One axle for two places in a small robot, two of each.

- **Wheel:** from the floor of the motor's blind cross socket (0), the socket's mouth is at 12 and the wheel's hub runs from 12.1 to 29.9. The tyre's outer face is at 35.
- **Front frame:** it ties two blocks with cross holes, each 7.8 thick, with centres 24 apart. It must not stick out of them. Between them it passes two beams with 4.8 round holes.
- Cross holes are 4.8 over arms 1.8 wide at their tightest.
- Load at the wheel: 0.18 N m stalled, and 3 N of weight 9 mm outside the socket's mouth.
- Held by its fit alone; children push it in and pull it out.
- 400,000 a year.

The front frame sets the length: the blocks' outer faces are 31.8 apart, so the axle is 31.6. At the wheel that fills both the socket and the hub, and leaves 1.7 mm to get hold of, well inside the tyre.

The section is a cross, 4.75 over the tips, so it also slips through round 4.8 holes. Its arms are 1.88 thick and grip the 1.8 slots by 0.08.

At stall the shear stress is about 180 × 1.88 / 17 = 20 MPa. The wheel's weight adds 3 × 9 / 7.7 = 3.5 MPa of bending. Acetal takes both, and it stands repeated push fits.

Both ends have a 0.6 mm chamfer on the arms' tips, which helps them find the hole. The flanks have none: the holes' draft opens the slots to 1.88 or more at their mouths, so a child can start either end. The bar lies in the mould's parting and needs no cores.

The model, in FreeCAD:

```python
"""Axle 4, along Z. The origin is its middle; at the wheel, the socket's floor is at z = -15.8."""

import FreeCAD as App
import Part
from FreeCAD import Vector

M = 8                      # module
AXLE, ARM, AXLE_SHORT = 4.75, 1.88, 0.4      # cross axle: over the arms, arm, less than whole modules
LEAD_IN = 0.3


def cross(over, arm, length):
    """A cross-shaped bar along Z, centred on the origin."""
    a = Part.makeBox(over, arm, length, Vector(-over / 2, -arm / 2, -length / 2))
    b = Part.makeBox(arm, over, length, Vector(-arm / 2, -over / 2, -length / 2))
    return a.fuse(b).removeSplitter()


modules = 4
length = modules * M - AXLE_SHORT

# round bar, chamfered at both tips
bar = Part.makeCylinder(AXLE / 2, length, Vector(0, 0, -length / 2))
rims = [e for e in bar.Edges if isinstance(e.Curve, Part.Circle)]
bar = bar.makeChamfer(2 * LEAD_IN, rims)
bar.rotate(Vector(0, 0, 0), Vector(0, 0, 1), 45)      # seam between the arms

result = bar.common(cross(AXLE + 1, ARM, length + 1))
Part.show(result)
```
